A drone's frame is a triangle of carbon tubes with a motor pair at each corner. This piece joins one tube to a corner. Thirty are needed a year.

Datum: the rotor axis, with x along the tube and z up.
- Tube: 18 mm outside, 16 mm bore, its end face at x = 54.5. It is bonded, and cross-pinned by a 2 mm spring pin along z at x = 67.
- Two motor plates, with inner faces at z = ±5. Each is held by two M2.5 screws at x = 19.5, y = ±4.2, which reach 4 mm past the plate.
- An identical piece sits upside down on the next tube, turned 60° about the rotor axis toward +y. They must not touch.
- A guard stay, 7 mm in diameter, enters from -y at x = 27.5 and ends at y = +3. A 2 mm spring pin along z holds it at y = -2.5.
- A bump sends up to 110 N along the stay.
- Keep it light.

Everything except the plates' seats is round about the tube's axis, so I turn the piece from 7075-T6 bar in one chucking, mill both flats in one set-up and drill the holes in a jig.

The spigot is 15.85 mm in diameter and 25 mm long, which leaves 0.075 mm a side for glue. A 14 mm bore takes out weight. If the spigot carried the stay's 110 N as a cantilever, 27 mm from the tube's end, it would see 110 x 27 / 153 mm³ = 19 MPa.

The tongue is 10 mm thick and starts at x = 15. With square corners the two tongues would overlap at 60°; a 1.5 mm chamfer leaves about 0.9 mm between them. The flats run out in a 10 mm radius up to the full 18 mm collar, with no sharp step. The stay's socket is 7.1 mm and leaves about 1.5 mm of metal above and below. The tongue's two threads run right through and serve both plates.

CAD program (CadQuery, mm):

```python
"""Tube end. A plug for the frame tube, with a flat tongue between the motor plates and a socket for the stay."""

import math
import cadquery as cq

TUBE_D, TUBE_BORE = 18, 16
GLUE_PLAY = 0.15
PIN_D = 2
TONGUE_FROM, TONGUE_TO, TONGUE_T, TONGUE_CHAMFER, RUNOUT_R = 15, 26, 10, 1.5, 10
COLLAR_TO, SPIGOT_L, END_BORE, END_BORE_FROM = 54.5, 25, 14, 39  # spigot and bore
TONGUE_SCREWS = [(19.5, -4.2), (19.5, 4.2)]
STAY_AT = 27.5
STAY_HOLE = 7.1
STAY_ROOT = 3
END_PIN_AT, STAY_PIN_Y = COLLAR_TO + SPIGOT_L / 2, -2.5

end, spigot_r = COLLAR_TO + SPIGOT_L, (TUBE_BORE - GLUE_PLAY) / 2
point = END_BORE / 2 / math.tan(math.radians(70))

body = (
    cq.Workplane("XY")
    .polyline([
        (TONGUE_FROM, 0), (END_BORE_FROM - point, 0), (END_BORE_FROM, END_BORE / 2), (end, END_BORE / 2), (end, spigot_r - 0.4), (end - 0.4, spigot_r),
        (COLLAR_TO, spigot_r), (COLLAR_TO, TUBE_D / 2), (TONGUE_FROM + TONGUE_CHAMFER, TUBE_D / 2), (TONGUE_FROM, TUBE_D / 2 - TONGUE_CHAMFER),
    ])
    .close()
    .revolve(360, (0, 0), (1, 0))
)
tongue_sides = (
    cq.Workplane("XZ")
    .pushPoints([(TONGUE_TO / 2, TONGUE_T / 2 + RUNOUT_R), (TONGUE_TO / 2, -TONGUE_T / 2 - RUNOUT_R)])
    .slot2D(TONGUE_TO + 2 * RUNOUT_R, 2 * RUNOUT_R)
    .extrude(TUBE_D, both=True)
)
screw_holes = cq.Workplane("XY").pushPoints(TONGUE_SCREWS).circle(2.5 / 2).extrude(TUBE_D, both=True)
stay_socket = (
    cq.Workplane("XZ", origin=(STAY_AT, STAY_ROOT, 0))
    .circle(STAY_HOLE / 2)
    .extrude(TUBE_D)
)
pin_holes = (
    cq.Workplane("XY")
    .pushPoints([(END_PIN_AT, 0), (STAY_AT, STAY_PIN_Y)])
    .circle(PIN_D / 2)
    .extrude(TUBE_D, both=True)
)

result = body.cut(tongue_sides).cut(screw_holes).cut(stay_socket).cut(pin_holes)
```
